- 300,000 a year: the side rail of a drive tray that also brings two lights forward.
- Datum: the face towards the drive, with "out" away from it; x rearwards; y from the middle of the tray's thickness.
- Bay guide, from x = 19.7 to the rail's end at 120: y = -7.3 to 5.5, outer face 3.0 out.
- Drive screws: M3 countersunk, heads 5.5, at y = -4.5, x = 24, 38, 100.6 and 114.6.
- Two clear light pipes, 1.7 wide and 1.4 high, run at y = 0.1 and 2.9, centred 1.5 out, from x = 11.6 to the end. They slide in from the front and must stay in.
- The bezel's back and a shield end at x = 11.6. The bezel's underside, x = 2.4 to 11.5, rests on this rail. An M2.5 x 5 thread-forming screw seats at x = 6.3, 7.5 inward.
- A leaf spring, 3.8 wide and 0.15 thick, with a 1.9 hole at x = 68, y = -3.9, needs a seat. Its bow bears on the bay's guide; pressed nearly flat, it is backed by the drive through the rail, at x = 57.5.
- Indoor air.

Two closed tunnels over 100 mm long cannot be cored in a rail 3 mm thick. I split each into five lengths that open inward and outward by turns. The two die halves then form them without slides, and the pipes are trapped from both sides. Each length leaves a skin of 0.7 mm and has 3° of draft. Skins that thin suit zinc die casting.

The channels are 2.15 mm wide at the mouth, so the pipes slide in freely. Beside them a groove over a 1.4 mm web takes the leaf spring, which is staked on a cast peg; round reliefs take the drive screws' heads.

At the front, two prongs carry the bezel and leave the middle free for the pipes. Their faces fall 0.2 mm towards the tip. A tab 1.9 mm thick backs the bezel. Its tapered boss has a cored hole 5.7 mm deep, in which the 5 mm screw forms its thread, so the casting needs no machining.

The model, in FreeCAD:

```python
"""Button rail. z = 0 is the face towards the drive. The rail is built with out as +z and mirrored at the end, so out is -z in the result."""

import FreeCAD as App
import Part
from FreeCAD import Vector
from math import radians, tan

CAST_DRAFT = 1.5
SHUT_DRAFT = 3
FILLET = 0.4
RAIL_Z, DRIVE_H = 35.1, 15  # an SFF-8201 drive, 69.85 wide and up to 15 high, lies between the rails, centred in its bay
RAIL_END, RAIL_Y, RAIL_FAR, RAIL_H, WEB = 120, 7.3, 5.5, 3, 1.4  # the near edge slides in the bay's guide, outside the drive screws' heads
TIP_L, TIP_LEAD = 3, 0.9  # the tips taper on both edges and the outer face, to find the bay's guides
GROOVE_X, GROOVE_Y, GROOVE_W = 15, -3.9, 4.2
GROOVE_LEAD = 0.3  # the groove is shallow up to the first hole, as on the opposite rail, which the tray's lever bends there
HOLE_Y, HOLE_PITCH = 3 - DRIVE_H / 2, 76.6  # SFF-8201 side holes, M3, 3 above the drive's base
HOLE_X = (24, 38)  # the drive with and without an interposer
HOLE_D, SINK_D, RELIEF_D, NOTCH_L = 3.4, 5.4, 5.7, 5  # for ISO 7046 M3 countersunk screws, heads 5.5 across
LOW_RIM = (98, 116.5)
FIELD_DEPTH = 0.2
FIELDS = ((15, 19.7, -6.2, -3), (64, 89, -6.2, -4))
DIMPLE_X, DIMPLE_D = (93.5, 106.5), 2
SKIN, CHANNEL_W, CHANNEL_Y = 0.7, 2.15, (0.1, 2.9)
OPEN_INWARD = ((14.5, 56), (100, 106))
TAB_X, TAB_T, TAB_L = 11.6, 1.9, 17.6
PRONG_X, PRONG_Y, PRONG_FALL = 2.4, 4.6, 0.2
BOSS_D, BOSS_TIP = 5.3, 4.2  # each boss passes through the bezel, and its screw's head seats on the metal
PILOT_D, PILOT_L = 2.35, 5.7  # cored; the screw forms its own thread
SCREWS = ((4.3, 21.8), (6.3, -27.6))  # x and z of each head's seat, z from midway between the rails; the second is this rail's
BOW_T = 0.15
DIP_WINDOW = (55.4, 59.6)
PEG_X, PEG_D, PEG_HEAD, PEG_HEAD_H = 68, 1.8, 2.6, 0.6


def patch(u0, u1, v0, v1):
    """The corners of a rectangle between two pairs of edges."""
    return [(u0, v0), (u1, v0), (u1, v1), (u0, v1)]


def drafted(points, z, height, draft):
    """A prism on counterclockwise corners at z. Its sides lean in by the draft, or out if that is negative."""
    inset = abs(height) * tan(radians(draft))
    base = [Vector(x, y, z) for x, y in points]
    end = []
    for i, p in enumerate(base):
        a = (p - base[i - 1]).normalize()
        b = (base[(i + 1) % len(base)] - p).normalize()
        shift = Vector(-a.y - b.y, a.x + b.x, 0) * (inset / (1 + a.dot(b)))
        end.append(p + shift + Vector(0, 0, height))
    loops = [base[::-1], end]
    loops += [[base[i - 1], base[i], end[i], end[i - 1]] for i in range(len(base))]
    faces = [Part.Face(Part.makePolygon(loop + loop[:1])) for loop in loops]
    return Part.Solid(Part.Shell(faces))


def crosswise(points, y0, y1):
    """A prism from y0 to y1 on corners given in x and z."""
    corners = [Vector(x, y0, z) for x, z in points]
    return Part.Face(Part.makePolygon(corners + corners[:1])).extrude(Vector(0, y1 - y0, 0))


def pocket(points, z):
    """The room of a cast pocket with its floor at z; it widens upward by the draft and keeps sharp corners."""
    return drafted(points, z, RAIL_H, -CAST_DRAFT)


def stud(x, y, z, d, grip, head, height, staked):
    """A stud whose end is upset to a head beyond what it grips; before staking, the same metal stands as a plain tail."""
    shape = Part.makeCylinder(d / 2, grip if staked else grip + height * (head / d) ** 2, Vector(x, y, z))
    if staked:
        shape = shape.fuse(Part.makeCylinder(head / 2, height, Vector(x, y, z + grip)))
    return shape


def boss(x, z):
    """A rail's tapered boss, from the tab to its screw's seat at x."""
    return Part.makeCone(BOSS_TIP / 2, BOSS_D / 2, TAB_X - x, Vector(x, 0, z), Vector(1, 0, 0))


def rail_bar(front, seat_x, screw_z, rim_resumes, staked):
    """What both rails share: the bar with its drive holes and spring seat, and the tab with its boss."""
    holes = [(x + rear, HOLE_Y) for x in HOLE_X for rear in (0, HOLE_PITCH)]
    near, far, tip = GROOVE_Y - GROOVE_W / 2, GROOVE_Y + GROOVE_W / 2, RAIL_END - TIP_L

    # the long bar, and the wider part at its front
    bar = drafted(
        [(front, -RAIL_Y), (tip, -RAIL_Y), (RAIL_END, TIP_LEAD - RAIL_Y),
         (RAIL_END, RAIL_FAR - TIP_LEAD), (tip, RAIL_FAR), (front, RAIL_FAR)],
        0, RAIL_H, CAST_DRAFT,
    )
    wide = drafted(
        [(front, -RAIL_Y), (GROOVE_X + 4, -RAIL_Y), (GROOVE_X + 4, 2 * RAIL_FAR - RAIL_Y),
         (GROOVE_X, RAIL_Y), (front, RAIL_Y)],
        0, RAIL_H, CAST_DRAFT,
    )
    bar = bar.fuse(wide).removeSplitter()
    bar = bar.cut(
        crosswise([(tip - 1, RAIL_H), (RAIL_END, RAIL_H - TIP_LEAD), (RAIL_END, RAIL_H)], -RAIL_Y, RAIL_Y)
    ).removeSplitter()
    edges = [
        e for e in bar.Edges
        if e.CenterOfMass.z > RAIL_H - TIP_LEAD - 0.1
        and e.CenterOfMass.x > GROOVE_X + 2
        and abs(e.tangentAt(e.FirstParameter).x) > 0.5
    ]
    bar = bar.makeFillet(0.3, edges)

    bar = bar.cut(pocket(patch(GROOVE_X, HOLE_X[0], near, far), RAIL_H - GROOVE_LEAD))
    for x, y in holes:
        bar = bar.cut(
            Part.makeCone(RELIEF_D / 2, RELIEF_D / 2 + RAIL_H * tan(radians(CAST_DRAFT)), RAIL_H, Vector(x, y, WEB))
        )
    bar = bar.cut(
        pocket([(HOLE_X[0], near), (tip, near), (RAIL_END, near + TIP_LEAD), (RAIL_END, far), (HOLE_X[0], far)], WEB)
    )

    # the rim is notched for the screw heads
    for x0, x1, lead in [(x - NOTCH_L / 2, x + NOTCH_L / 2, 0.5) for x in HOLE_X] + [(LOW_RIM[0], rim_resumes, 6)]:
        bar = bar.cut(
            crosswise([(x0, WEB), (x1, WEB), (x1 + 0.5, RAIL_H), (x0 - lead, RAIL_H)], HOLE_Y, HOLE_Y - RAIL_Y)
        )
    bar = bar.removeSplitter()
    for x, y in holes:
        bar = bar.cut(Part.makeCylinder(HOLE_D / 2, RAIL_H, Vector(x, y, 0)))
        bar = bar.cut(Part.makeCone(SINK_D / 2, 0, SINK_D / 2, Vector(x, y, WEB), Vector(0, 0, -1)))
    bar = bar.cut(drafted(patch(*DIP_WINDOW, near, far), WEB, -WEB, CAST_DRAFT))

    # shallow fields and dimples for the part marks
    for x0, x1, y0, y1 in FIELDS:
        field = Part.makeBox(x1 - x0, y1 - y0, FIELD_DEPTH, Vector(x0, y0, 0))
        upright = [e for e in field.Edges if abs(e.tangentAt(e.FirstParameter).z) > 0.9]
        bar = bar.cut(field.makeFillet(0.5, upright))
    for x in DIMPLE_X:
        bar = bar.cut(Part.makeCylinder(DIMPLE_D / 2, FIELD_DEPTH, Vector(x, HOLE_Y, 0)))
    bar = bar.fuse(stud(PEG_X, GROOVE_Y, WEB, PEG_D, BOW_T, PEG_HEAD, PEG_HEAD_H, staked))

    # the tab has draft on all sides but its front
    tab = drafted(patch(TAB_X - TAB_T, TAB_X + TAB_T, -RAIL_Y, RAIL_Y), 0, -TAB_L, 1)
    tab = tab.cut(
        Part.makeBox(2 * TAB_T, 3 * RAIL_Y, 3 * TAB_L, Vector(TAB_X - 2 * TAB_T, -1.5 * RAIL_Y, -1.5 * TAB_L))
    )
    bar = bar.fuse(tab).removeSplitter()
    root = Vector(TAB_X + TAB_T, 0, 0)
    bar = bar.makeFillet(FILLET, [min(bar.Edges, key=lambda e: (e.CenterOfMass - root).Length)])
    bar = bar.fuse(boss(seat_x, screw_z - RAIL_Z))
    pilot = Part.makeCone(
        PILOT_D / 2, PILOT_D / 2 - PILOT_L * tan(radians(1)), PILOT_L,
        Vector(seat_x, 0, screw_z - RAIL_Z), Vector(1, 0, 0),
    )
    return bar.cut(pilot).removeSplitter()


def channels(x0, x1):
    """Two channels that open towards the drive. Their ends slope like their sides, and pass x0 and x1 at half the rail's height."""
    reach = RAIL_H / 2 * tan(radians(SHUT_DRAFT))
    return Part.makeCompound([
        drafted(
            patch(x0 - reach, x1 + reach, y - CHANNEL_W / 2, y + CHANNEL_W / 2),
            0, RAIL_H - SKIN, SHUT_DRAFT,
        )
        for y in CHANNEL_Y
    ])


staked = True

rail = rail_bar(PRONG_X, SCREWS[1][0], -SCREWS[1][1], RAIL_END, staked)

# two prongs carry the bezel
rail = rail.cut(pocket(patch(0, TAB_X, -PRONG_Y, PRONG_Y), 0))
rail = rail.cut(crosswise([(PRONG_X, 0), (TAB_X, 0), (PRONG_X, PRONG_FALL)], -RAIL_Y, RAIL_Y))

ends = [TAB_X - 1, *(x for span in OPEN_INWARD for x in span), RAIL_END + 1]
for i, span in enumerate(zip(ends, ends[1:])):  # the channels open outward and inward by turns, and so trap the pipes
    room = channels(*span)
    rail = rail.cut(room if i % 2 else room.mirror(Vector(0, 0, RAIL_H / 2), Vector(0, 0, 1)))

result = rail.removeSplitter().mirror(Vector(0, 0, 0), Vector(0, 0, 1))
Part.show(result)
```
